A floor-cleaning robot carries a 17 kg battery, 310 mm long, 170 wide and 200 high, on a flat steel base plate. We need the part that locates it there: the battery slides in from the rear by hand, and must not shift forward or sideways when the van that carries the robot brakes at 1 g (167 N). Measured from the centre of the battery's underside, two upright 6 mm hold-down rods stand 109 mm to the rear and 96 mm to either side, and the part must fit between them. Splashes of dirty water reach it. 2,000 a year.

The battery needs a floor and three low walls, with the rear left open. One blank of 3 mm S235, laser-cut and bent, gives all four.

- The flat floor is 171 mm wide, 0.5 mm more than the battery on each side, so the battery lies flat and the bends' curves keep it centred. The walls then stand 3.5 mm clear of it.
- Outside, the tray is 183 mm wide. The rods leave 186 mm.
- The walls rise 39 mm above the floor. With 167 N at the front wall's top edge, the bend sees 167 × 40 / 244 = 27 MPa.
- The walls stop 4 mm short of the floor's corners, so that they bend without tearing and water can drain.
- Two 16 mm holes on the centre line take plug welds to the base plate, which leaves no screw heads under the battery.

It is powder coated together with the plate it is welded to. The powder does not get between the two, and the plug welds alone would leave that joint, 311 × 171 mm of bare steel, open to the dirty water, and it would rust there. So after coating, a bead of polyurethane sealant, 2 mm high and pressed in under the bends, closes the joint all round. It stays 1 mm below the top of the floor, so that the corners still drain.

The model, in CadQuery:

```python
"""Battery tray. Open at the back (+x), where the battery slides out. The origin is the middle of the floor's underside, 3 mm below the battery's underside."""

import math
import cadquery as cq

SIDES = (-1, 1)
SHEET = 3
BATTERY = (310, 170, 200)
TRAY_LIP = 36


def flange(plane, edge, out, length, thick, leg):
    """A bend with an inside radius of one thickness, and its leg. The edge lies on the outside of the bend; out is the side it bends towards."""
    def ring(radius, degrees):
        a = math.radians(degrees - 90)
        return edge + out * radius * math.cos(a), 2 * thick + radius * math.sin(a)

    top = 2 * thick + leg
    return (
        cq.Workplane(plane)
        .moveTo(*ring(2 * thick, 0))
        .threePointArc(ring(2 * thick, 45), ring(2 * thick, 90))
        .lineTo(edge + out * 2 * thick, top)
        .lineTo(edge + out * thick, top)
        .lineTo(*ring(thick, 90))
        .threePointArc(ring(thick, 45), ring(thick, 0))
        .close()
        .extrude(length / 2, both=True)
    )


x, y = BATTERY[0] / 2 + 0.5, BATTERY[1] / 2 + 0.5
tray = cq.Workplane("XY").box(2 * x, 2 * y, SHEET, centered=(True, True, False))
for side in SIDES:
    tray = tray.union(flange("YZ", side * y, side, 2 * (x - 4), SHEET, TRAY_LIP))
tray = tray.union(flange("XZ", -x, -1, 2 * (y - 4), SHEET, TRAY_LIP))
# plug welds; the floor's edge is sealed to the base plate after coating
tray = tray.cut(cq.Workplane("XY").pushPoints([(s * 100, 0) for s in SIDES]).circle(16 / 2).extrude(SHEET))

result = tray
```
